Job: a turn button that keeps the rear edge of a foam lid shut on a survey drone, worked by a bare or gloved finger many times a day, outdoors in full sun.

Take the pivot axis as datum. The pivot is a fixed metal bush of 5 mm outside diameter that stands 2.0 mm proud of the foam. A screw clamps a 7 mm washer on top of it. Under the button, a silicone sleeve round the bush is squeezed by 1 mm and presses it up against the washer, so that it stays where it is turned.

The lid's edge lies 6 mm ahead of the pivot, and its surface is level with the seat. Air pushes the lid up with 5 N, which you may take as acting 20 mm ahead of the pivot. The button must swing clear to either side. We build 3,000 aircraft a year, with one button each.

Sun and constant handling point to ASA, injection moulded. The mould parts at half the plate's thickness.

The plate is 2 mm thick, level with the top of the bush, so the screw clamps the bush and the silicone alone sets the friction. The hole is 5.24 mm, which turns freely on the 5 mm bush.

In plan it is a round-ended bar, 12 mm wide and 39 mm long. It reaches 33 mm ahead of the pivot, so 27 mm lies over the lid. Behind the pivot only 6 mm remains, and the bar clears the lid once it is turned past square.

The weakest section is across the hole: 5 N x 20 mm over 4.5 mm³ gives 22 MPa, about half of what ASA bears.

A rib 12 mm long and 2.8 mm high runs along the bar for the finger to push, with 2° of draft.

The model, in build123d:

```python
"""Latch."""

from build123d import *

LATCH_REACH = 38
LATCH_T = 2
LATCH_BUSH = (5, 3.2, 15)

with BuildPart() as latch:
    with BuildSketch():
        with Locations((0, -(LATCH_REACH - 11) / 2)):
            SlotOverall(LATCH_REACH + 1, 12, rotation=90)
        Circle(LATCH_BUSH[0] / 2 + 0.12, mode=Mode.SUBTRACT)
    extrude(amount=LATCH_T)
    with BuildSketch(Plane.XY.offset(LATCH_T)):
        with Locations((0, -22)):
            SlotOverall(12, 1.6, rotation=90)
    extrude(amount=2.8, taper=2)  # the finger rib

result = latch.part
```
